This piece joins a folding rotor arm to the front of a spraying drone's frame. Datum: the fold's vertical axis at arm level; x outboard, y forward, z up, in mm.
- Frame plates lie on z = ±22, with M4 screws at (−29.1, −6.5), (−29.1, 17.5), (−50.1, 5.5) and 4 mm pins at (−22.1, 5.5), (−50.1, −7.5).
- Side rail: hexagonal tube, corner up, 26 outside and 23 inside across flats; from y = −16 aft on x = −29.1. It is bonded on, with a 3.2 mm blind rivet through its inboard flank at y = −31.5, z = 0.
- The arm's fork, 33 high, turns in two bushes 10 outside and 5 long, over a 1 mm friction washer. Folded aft, its flank lies at x = −15.2.
- A 6 mm stop pin stands at (−3.9, 24.8). The arm's latch, 22 high, hooks behind it on the inboard side and swings forward to let go.
- Wires pass from arm and rail to the frame's inside, and a 6 mm hose from the rail into the arm.
- Load: 120 N upward, 416 out along the open arm, which points 32.5° forward of x.
- Wet, outdoors. 600 a year, half for each side.

The folded arm decides how the rail is held. The rail's outer face is at x = −16.1 and the arm's flank at −15.2, so only about 1 mm is left and no socket fits round the rail. The bracket goes inside it instead, with a hexagonal spigot 22.6 across flats and 28 long, bored 18 for the leads.

It is milled from 6061-T6. The block fills the 44 mm between the plates. A tunnel 32 high carries the wires and leaves 6 mm flanges, enough thread for M4.

The arm's 50 N m reaches the bushes as 50 / 0.039 = 1.28 kN each. An ear 4.5 thick and 16 in radius has 99 mm² beside its bush, so it carries 13 MPa. The ears stand 35 apart, for the fork, the washer and a 1 mm gap. The upper bush stands 0.5 mm out of its ear into that gap, which leaves 0.5 mm of play.

Everything is alike above and below mid-height. Turned over, the same bracket serves the other side, so all 600 are one part.

The part in CadQuery (millimetres):

```python
"""Front bracket."""

import math
import cadquery as cq

ROTOR_XY = 495
ARM_L = 416
SWEEP = 32.5  # arm ahead of abeam
FOLD = 121  # front arms fold aft along the rails
PIVOT = (ROTOR_XY - ARM_L * math.cos(math.radians(SWEEP)), ROTOR_XY - ARM_L * math.sin(math.radians(SWEEP)))
HEX_AF, HEX_WALL, HEX_R, HEX_PLAY = 26, 1.5, 3.5, 0.2  # the rail is drawn to 0.1 across flats; the spigot is bonded into it with toughened epoxy
HEX_IN = HEX_AF - 2 * HEX_WALL
SPIGOT = (HEX_IN - 2 * HEX_PLAY, HEX_R - HEX_WALL)
RAIL_X = 115
RIVET_HOLE = 3.3
LEAD_IN = 0.5
PRESS = 0.02
BRACKET_H = 44
BEAM = (255.5, 300)  # near and far edge of the cross beam
BEAM_Y = 277
CLAMP_PITCH = 24
THIRD_SCREW = (94, 277)
PLATE_PINS = ((122, 277), (94, 264))
PLATE_PIN_D = 4
BRACKET_X, TAB_X, EAR_R, EAR_IN, FLANGE_IN = 99, 88.5, 16, 17.5, 16
BUSH_D = 10
POST = (10, 23)
POST_D = 6
HOOK_ROOM = (-26, 12)
TUNNEL_WALL, TUNNEL_R = 3, 6.5
SPIGOT_L, SPIGOT_BORE, SPIGOT_WALL = 28, 18, 5
RAIL_RIVET = -240
FORK_AF = 31
CROTCH = 13


def polar(r, degrees):
    return r * math.cos(math.radians(degrees)), r * math.sin(math.radians(degrees))


def turned(point, degrees):
    c, s = polar(1, degrees)
    return point[0] * c - point[1] * s, point[0] * s + point[1] * c


def outline(workplane, corners):
    """A closed wire through corners (x, y) or (x, y, radius)."""
    points, joints = [cq.Vector(c[0], c[1]) for c in corners], []
    for k, (here, corner) in enumerate(zip(points, corners)):
        radius = corner[2] if len(corner) > 2 else 0
        if not radius:
            joints.append([here])
            continue
        back = (points[k - 1] - here).normalized()
        on = (points[(k + 1) % len(points)] - here).normalized()
        half = math.acos(back.dot(on)) / 2
        joints.append([
            here + back * (radius / math.tan(half)),
            here + (back + on).normalized() * (radius / math.sin(half) - radius),
            here + on * (radius / math.tan(half)),
        ])
    last = joints[0][-1]
    wire = workplane.moveTo(last.x, last.y)
    for joint in joints[1:] + joints[:1]:
        if (joint[0] - last).Length > 1e-6:
            wire = wire.lineTo(joint[0].x, joint[0].y)
        if len(joint) == 3:
            wire = wire.threePointArc((joint[1].x, joint[1].y), (joint[2].x, joint[2].y))
        last = joint[-1]
    return wire.close()


px, py = PIVOT
# Inner end, near face and far face of the bracket, from the fold's axis
inner, near, far = BRACKET_X - px, BEAM[0] - py, BEAM[1] - py
# The face of the bracket that the folded fork meets, from the fold's axis
floor = turned((CROTCH, -FORK_AF / 2), SWEEP - FOLD)[0]
# The three screws of the bracket, as distances from the middle of the aircraft
beam_screws = [(RAIL_X, BEAM_Y - CLAMP_PITCH / 2), (RAIL_X, BEAM_Y + CLAMP_PITCH / 2), THIRD_SCREW]

# Block, ears and cable tunnel. It is alike above and below, so that it serves both sides.
lobe = POST[1] + 6.5
cos, sin = polar(1, SWEEP)
tip, neck = EAR_R * (1 + sin) / cos, (far - lobe * cos) / sin
bracket = outline(
    cq.Workplane("XY"),
    [
        (TAB_X - px, far, 6),
        (TAB_X - px, near, 6),
        (tip, near, EAR_R),
        (*turned((EAR_R, lobe), SWEEP), 6),
        (*turned((neck, lobe), SWEEP), 8.5),
    ],
).extrude(BRACKET_H / 2, both=True)

fork_room = cq.Workplane("XY", origin=(floor, 0, 0)).box(80, 100, 2 * EAR_IN, centered=(False, True, True))
hook_room = (
    cq.Workplane("YZ", origin=(HOOK_ROOM[0], HOOK_ROOM[1] + 25, 0))
    .rect(50, 2 * EAR_IN)
    .extrude(80)
    .edges("|X")
    .fillet(TUNNEL_R)
)
tunnel_near, tunnel_far = near + SPIGOT_WALL, far - TUNNEL_WALL
tunnel = (
    cq.Workplane("YZ", origin=(0, (tunnel_near + tunnel_far) / 2, 0))
    .rect(tunnel_far - tunnel_near, 2 * FLANGE_IN)
    .extrude(-100)
    .edges("|X")
    .fillet(TUNNEL_R)
)
bracket = bracket.cut(fork_room).cut(hook_room).cut(tunnel)

post_x, post_y = turned(POST, SWEEP)
for side in (1, -1):
    face = cq.Workplane(cq.Plane(origin=(0, 0, side * BRACKET_H / 2), xDir=(1, 0, 0), normal=(0, 0, side)))
    bracket = (
        bracket.copyWorkplane(face)
        .pushPoints([(0, 0)])
        .cskHole(BUSH_D, BUSH_D + 2 * LEAD_IN, 90, depth=BRACKET_H / 2)
    )
    bracket = (
        bracket.copyWorkplane(face)
        .pushPoints([(post_x, side * post_y)])
        .cskHole(POST_D - PRESS, POST_D + 2 * LEAD_IN, 90, depth=BRACKET_H / 2)
    )

top = cq.Workplane("XY", origin=(0, 0, BRACKET_H / 2))
bracket = (
    bracket.copyWorkplane(top)
    .pushPoints([(x - px, y - py) for x, y in beam_screws])
    .hole(4, BRACKET_H)  # tapped M4
)
bracket = (
    bracket.copyWorkplane(top)
    .pushPoints([(x - px, y - py) for x, y in PLATE_PINS])
    .hole(PLATE_PIN_D, BRACKET_H)
)

flange_room = cq.Workplane("XY", origin=(inner - 40, 0, 0)).box(40, 100, 2 * FLANGE_IN, centered=(False, True, True))
bracket = bracket.cut(flange_room)

# a spigot inside the rail lets the arm fold flat against it
across, radius = SPIGOT
spigot = (
    outline(
        cq.Workplane("XZ", origin=(RAIL_X - px, near, 0)),
        [(*polar(across / math.sqrt(3), 30 + 60 * k), radius) for k in range(6)],
    )
    .extrude(SPIGOT_L)
    .faces("<Y")
    .edges()
    .chamfer(LEAD_IN)
)
bore = (
    cq.Workplane("XZ", origin=(RAIL_X - px, near + SPIGOT_WALL + TUNNEL_R, 0))
    .circle(SPIGOT_BORE / 2)
    .extrude(50)
)
rivet = (
    cq.Workplane("YZ", origin=(RAIL_X - px, -RAIL_RIVET - py, 0))
    .circle(RIVET_HOLE / 2)
    .extrude(-HEX_AF)
)

result = bracket.union(spigot).cut(bore).cut(rivet)
```
